The lower half of a gear housing that turns one disc of a window cleaning robot. Positions in mm: x and y from the output axis, z from the glass.

- Output bearing, 16 x 5: underside at z = 27.
- Output gear, 51.3 across: z = 33.7 to 41.
- Fixed 4 mm pin for the intermediate wheel, which is 41 mm across: at (21.6, 20.8), lower end at z = 26.
- Worm: along y at x = 44.2, z = 45. Its 7 x 3 bearing lies at y = 32 to 35 and brings 24 N of thrust, both ways.
- Motor: face at y = -3 on the worm's axis, with a 10 mm boss and two M2.5 threads at x ± 8.
- A foam ring, 21 x 36, seals on the underside at z = 31. Within it is a suction chamber, whose vacuum of 2.8 kPa the output bearing must keep.
- Three posts carry it, tops at z = 39: (-32.7, -3), (32, 46.5), (61.3, 16).
- A screwed lid meets it at z = 41.

Output torque is 2.2 N m, reversing. Greased inside; 100,000 a year.

Three axes must keep their distances under a torque that reverses, so the case is moulded in nylon with 30% glass, which is stiff and resists grease. Walls and floor are 2 mm and follow the gears' outline.

The output bearing sits in a boss below the floor. Its seat is bored to 15.95 mm, a press fit, since a moulded bore isn't round enough. The pin is pressed 7.3 mm deep into a boss of its own.

The motor screws to an upright wall, 23 mm wide and about 2.5 thick. It rises to z = 52, above the lid's joint, to surround the motor's holes. Its motor side is square, without draft, so that the motor lines up with the worm.

The worm's bearing drops between two notched walls 3.05 mm apart. They take the 24 N both ways and keep it off the motor.

Three ears, 2 mm thick, rest on the posts, and four bosses take the lid's screws.

CAD program (CadQuery, mm):

```python
"""Gearcase."""

import math
import cadquery as cq

WALL = 2
DRAFT = 1
RIB_DRAFT = 0.6
INNER_R, THIN_R = 1, 0.8  # where a floor meets its walls, and where these are thinner
BIG_CLEAR = 3.3
SMALL_PILOT = 1.8
SMALL_BOSS = 5
MOTOR_SCREW = (2.5, 5)
REBATE = 1
CASE_Z = 31  # underside of the floor
SPUR_M = 1
PINION_TEETH = 10
GEAR_TEETH = 50
WORM_M, WORM_D, WHEEL_TEETH = 0.6, 5.4, 66
LEAD_ANGLE = math.degrees(math.asin(WORM_M / WORM_D))  # and the slant of the wheel's teeth; both are right-handed
WORM_LEAD = math.pi * WORM_M / math.cos(math.radians(LEAD_ANGLE))
WHEEL_D = WHEEL_TEETH * WORM_LEAD / math.pi
WHEEL_ANGLE = 44
WHEEL_X, WHEEL_Y = (SPUR_M * (PINION_TEETH + GEAR_TEETH) / 2 * f(math.radians(WHEEL_ANGLE)) for f in (math.cos, math.sin))
WORM_X, WORM_Z = WHEEL_X + (WHEEL_D + WORM_D) / 2, 45
WORM_BEARING = (3, 7, 3, 4.3)
WORM_BEARING_Y = 32
POCKET_WALL = 1.6
POCKET_NOTCH = 5.4
POCKET_TOP = 47.5
PINION_Z = 33.5
WHEEL_PIN, WHEEL_PIN_Z = (4, 26), 26
LOWER_BEARING, LOWER_BEARING_Z = (8, 16, 5, 10.6), 27  # 688-2RS, whose seals keep the vacuum: bore, outside, width, inner ring
OUTER_GRIP = 0.05
MOTOR_Y = -3
MOTOR_BOSS = (10, 2)
MOTOR_HOLES = 16
CASE_R, CASE_WHEEL_R, CASE_SIDE, CASE_FRONT, CASE_CORNER = 28.4, 23.3, 57, 40, 8
CASE_SPLIT = 41
CASE_LIP = 0.9
MOTOR_WALL = (23, 2.5, 52)  # width, thickness, top
CASE_EARS, EAR_TURNS, EAR_D = [(-32.7, -3), (32, 46.5), (61.3, 16)], (5, -112, 180), 8
CASE_LUGS, LUG_DEPTH = [(-28.1, 11.8), (14, -27), (-2, 35.5), (59, 26)], 7


def slope(degrees):
    return math.tan(math.radians(degrees))


def polar(r, degrees):
    return r * math.cos(math.radians(degrees)), r * math.sin(math.radians(degrees))


def rod(d, z0, z1):
    return cq.Workplane("XY", origin=(0, 0, z0)).circle(d / 2).extrude(z1 - z0)


def post(d, root, tip, draft=RIB_DRAFT):
    """A drafted round, d across at its tip."""
    height = abs(tip - root)
    return cq.Workplane(obj=cq.Solid.makeCone(d / 2 + height * slope(draft), d / 2, height, cq.Vector(0, 0, root), cq.Vector(0, 0, tip - root)))


def tapered(outline, root, tip, draft=DRAFT, inset=0):
    """The outline, a function of its inset, drawn from root to tip with draft."""
    ends = [(root, inset), (tip, inset + abs(tip - root) * slope(draft))]
    return cq.Workplane(obj=cq.Solid.makeLoft([outline(i).val().moved(cq.Location((0, 0, z))) for z, i in ends], True))


def footed(d, root, tip, r=INNER_R):
    """A drafted round boss, d across at its root, that runs out into its floor with a radius; the sole under it lies within that floor."""
    boss = post(d - 2 * abs(tip - root) * slope(DRAFT), root, tip, DRAFT)
    sole = rod(d + 2 * (r + 0.05), root, root - math.copysign(0.3, tip - root))
    return boss.union(sole).edges("%CIRCLE").edges(cq.selectors.RadiusNthSelector(1)).fillet(r)


def rib(length, width, root, tip):
    """A drafted rib along x, width thick at its tip."""
    grow = abs(tip - root) * slope(RIB_DRAFT)
    return (
        cq.Workplane("XY", origin=(0, 0, root))
        .rect(length + 2 * grow, width + 2 * grow)
        .workplane(offset=tip - root)
        .rect(length, width)
        .loft(ruled=True)
    )


def pilot(d, mouth, bottom):
    """A cored hole with a lead-in."""
    lead = math.copysign(0.3, bottom - mouth)
    return (
        cq.Workplane("XZ")
        .polyline([(0, mouth), (d / 2 + 0.3, mouth), (d / 2, mouth + lead), (d / 2, bottom), (0, bottom)])
        .close()
        .revolve(360, (0, 0, 0), (0, 1, 0))
    )


def oblong(length, width, corner):
    def outline(inset):
        return cq.Workplane("XY").rect(length - 2 * corner, width - 2 * corner).offset2D(corner - inset)
    return outline


def case_outline(inset):
    """Round the output gear, along the tangent to the worm wheel and round that, then square round the worm."""
    r, wheel_r, back, front, side = CASE_R - inset, CASE_WHEEL_R - inset, MOTOR_Y + inset, CASE_FRONT - inset, CASE_SIDE - inset
    normal = WHEEL_ANGLE + math.degrees(math.acos((CASE_R - CASE_WHEEL_R) / math.hypot(WHEEL_X, WHEEL_Y)))
    start, nook = (math.sqrt(r * r - back * back), back), (WHEEL_X + math.sqrt(wheel_r**2 - (front - WHEEL_Y) ** 2), front)
    corner = CASE_CORNER - inset * (2 - math.sqrt(2))
    x, y = polar(wheel_r, normal)
    trim = (6 - inset) * slope(22.5)  # what the corner radii take off the straights
    skew = trim / math.sqrt(2)
    return (
        cq.Workplane("XY")
        .moveTo(*start)
        .threePointArc((-r, 0), polar(r, normal))
        .lineTo(WHEEL_X + x, WHEEL_Y + y)
        .threePointArc((WHEEL_X, WHEEL_Y + wheel_r), nook)
        .lineTo(side - corner - trim, front)
        .tangentArcPoint((side - corner + skew, front - skew), relative=False)
        .lineTo(side - skew, front - corner + skew)
        .tangentArcPoint((side, front - corner - trim), relative=False)
        .lineTo(side, back)
        .close()
    )


def bearing_pocket():
    """The worm's ball bearing drops in between two notched walls, which take its thrust both ways."""
    _, outside, width, _ = WORM_BEARING
    floor = CASE_Z + WALL
    tower = rib(outside + 2 * POCKET_WALL, width + 2 * POCKET_WALL, floor, POCKET_TOP)
    for d, length in ((outside + 0.02, width + 0.05), (POCKET_NOTCH, 3 * width)):
        tower = tower.cut(cq.Workplane("XZ", origin=(0, 0, WORM_Z)).circle(d / 2).extrude(length / 2, both=True))
        tower = tower.cut(cq.Workplane("XY", origin=(0, 0, WORM_Z)).box(d, length, POCKET_TOP - WORM_Z, centered=(True, True, False)))
    tower = (
        tower.cut(rib(4, width - 0.2, WORM_Z - 2, floor))
        .cut(tapered(oblong(outside + 0.8, width + 0.8, 0.5), POCKET_TOP, POCKET_TOP - 0.4, 45))
        .cut(post(WHEEL_D + 2.4, POCKET_TOP, floor).translate((WHEEL_X - WORM_X, WHEEL_Y - WORM_BEARING_Y - width / 2, 0)))
    )
    return tower.translate((WORM_X, WORM_BEARING_Y + width / 2, 0))


floor = CASE_Z + WALL
width, thick, top = MOTOR_WALL
seat = LOWER_BEARING[1]

case = tapered(case_outline, CASE_SPLIT, CASE_Z)
case = case.union(tapered(case_outline, CASE_SPLIT, CASE_SPLIT + CASE_LIP, 0, REBATE + 0.1))

for (x, y), turn in zip(CASE_EARS, EAR_TURNS):  # each ear meets the wall with its whole width
    case = case.union(
        cq.Workplane("XY")
        .transformed(rotate=(0, 0, turn), offset=(x, y, CASE_SPLIT))
        .moveTo(EAR_D / 2, 0)
        .slot2D(2 * EAR_D + 1, EAR_D + 1)
        .moveTo(0, 0)
        .circle(BIG_CLEAR / 2)
        .extrude(-WALL)
    )

for x, y in CASE_LUGS:
    case = case.union(post(SMALL_BOSS + 0.4, CASE_SPLIT, CASE_SPLIT - LUG_DEPTH).translate((x, y, 0)))
    case = case.cut(pilot(SMALL_PILOT, CASE_SPLIT, CASE_SPLIT - LUG_DEPTH + 1.2).translate((x, y, 0)))

# the drafted room inside, rounded where it meets the floor
case = case.cut(tapered(case_outline, CASE_SPLIT, floor, DRAFT, WALL).faces("<Z").edges().fillet(INNER_R))
case = case.cut(tapered(case_outline, CASE_SPLIT, CASE_SPLIT + CASE_LIP, 0, WALL))

case = (
    case.union(footed(seat + 2 * WALL + 0.2, CASE_Z, LOWER_BEARING_Z - WALL, THIN_R))
    .cut(pilot(seat - OUTER_GRIP, floor, LOWER_BEARING_Z))
    .cut(rod(seat - 3, LOWER_BEARING_Z - WALL, floor))
)

wheel = (WHEEL_X, WHEEL_Y, 0)
case = (
    case.union(footed(WHEEL_PIN[0] + 3.4, CASE_Z, WHEEL_PIN_Z - 1.5).translate(wheel))
    .union(rod(WHEEL_PIN[0] + 3.2, floor, PINION_Z - 0.2).translate(wheel))
    .cut(pilot(WHEEL_PIN[0] - 0.04, PINION_Z - 0.2, WHEEL_PIN_Z).translate(wheel))
)

# motor wall, square on the motor's side
motor_wall = (
    cq.Workplane("XY", origin=(WORM_X, MOTOR_Y, CASE_Z))
    .moveTo(0, (thick + 0.15) / 2)
    .rect(width, thick + 0.15)
    .workplane(offset=top - CASE_Z)
    .moveTo(0, (thick - 0.1) / 2)
    .rect(width - 0.5, thick - 0.1)
    .loft(ruled=True)
)
motor_holes = (
    cq.Workplane("XZ", origin=(WORM_X, MOTOR_Y - 1, WORM_Z))
    .circle((MOTOR_BOSS[0] + 0.1) / 2)
    .pushPoints([(-MOTOR_HOLES / 2, 0), (MOTOR_HOLES / 2, 0)])
    .circle((MOTOR_SCREW[0] + 0.3) / 2)
    .extrude(-(thick + 1.5))
)
case = case.union(motor_wall).cut(motor_holes).union(bearing_pocket())

result = case
```
